- The lower, floating plate of a drone's camera mount. It hangs from four rubber dampers and carries the pan motor.
- Datum: the pan axis, y toward the tail.
- Dampers at x ±34, y ±34. Their grooves suit a 7.5 mm hole in 2 mm sheet.
- Pan motor below: 35 across, four M2.5 threads on a 16 mm circle at 45°. A bundle of leads enters its hollow shaft through a bush 6 mm outside.
- Controller board above: M3 holes on a 30.5 mm square.
- Pan end stop: a 6 mm post with an M3 thread, under the plate at y -22.5.
- Four screws in the fixed plate above, at x ±25, y ±9 with 5.7 mm heads, must be reached straight from below.
- Load: 0.6 kg, ten times that in a hard landing.
- 150 a year.

The dampers stand wide and the screws above need a clear way past, so the plate becomes a cross. Its middle is 44 mm square. That carries motor and board, and its edge at x 22 just clears the screw heads, which begin at 22.15.

Four diagonal arms, 11 wide, end in 14 mm eyes with 7.5 mm holes. Each arm has a slot of 4 x 10. In a hard landing each damper takes 15 N. Near the slot's inner end, 17 mm from the damper, that bends two 3.5 mm strips with about 55 MPa, far below what 6061 stands.

The damper grooves fix the thickness at 2 mm. A small round ear at the front carries the stop post. The middle hole is 6.1 mm for the lead bush, with four 2.7 mm holes for the motor and 3.2 mm holes for board and post.

It is one flat outline, laser-cut and anodised black.

The part in build123d (millimetres):

```python
"""Lower damper plate."""

import math
from build123d import *

LOW = (Align.CENTER, Align.CENTER, Align.MIN)
SIDES = (1, -1)


def along(origin, angle, ahead, aside=0):
    """The point so far ahead of and to the left of origin, heading at angle."""
    c, s = math.cos(math.radians(angle)), math.sin(math.radians(angle))
    return origin[0] + ahead * c - aside * s, origin[1] + ahead * s + aside * c


CLEAR = {2: 2.2, 2.5: 2.7, 3: 3.2, 4: 4.2}  # close clearance holes
PLATE = 2
SLEEVE_D = 6
DAMPER_NECK_D = 7.5
DAMPERS = [(x, y) for x in (34, -34) for y in (34, -34)]
DAMPER_EYE_D, DAMPER_ARM_W, DAMPER_SLOT = 14, 11, (4, 10, 34)  # slot: width, length, radius
LOWER_CORE = (44, 44)
GIMBAL_BOARD_HOLES = [(x * 30.5 / 2, y * 30.5 / 2) for x in SIDES for y in SIDES]  # M3 on a 30.5 square
GIMBAL_HOLES = [along((0, 0), 45 + 90 * k, 8) for k in range(4)]  # the pan motor's four M2.5 screws, on a 16 circle
WIRE_BORE = 6.1
PAN_STOP_R = 22.5


def damper_cross(core):
    with BuildSketch() as cross:
        Rectangle(*core)
        for angle in (45, -45):
            Rectangle(2 * math.hypot(*DAMPERS[0]), DAMPER_ARM_W, rotation=angle)
        with Locations(DAMPERS):
            Circle(DAMPER_EYE_D / 2)
        fillet([v for v in cross.vertices() if math.hypot(v.X, v.Y) > core[1] / 2], 2)
        with Locations(DAMPERS):
            Circle(DAMPER_NECK_D / 2, mode=Mode.SUBTRACT)
        with PolarLocations(DAMPER_SLOT[2], 4, 45):
            SlotOverall(DAMPER_SLOT[1], DAMPER_SLOT[0], mode=Mode.SUBTRACT)
    return cross.sketch


with BuildPart() as plate:
    extrude(damper_cross(LOWER_CORE), PLATE, dir=(0, 0, 1))
    with Locations((0, -PAN_STOP_R)):
        Cylinder(SLEEVE_D / 2 + 1.5, PLATE, align=LOW)
    for places, d in (([(0, 0)], WIRE_BORE), (GIMBAL_HOLES, CLEAR[2.5]), ([*GIMBAL_BOARD_HOLES, (0, -PAN_STOP_R)], CLEAR[3])):
        with Locations(places):
            Cylinder(d / 2, PLATE, align=LOW, mode=Mode.SUBTRACT)

result = plate.part
```
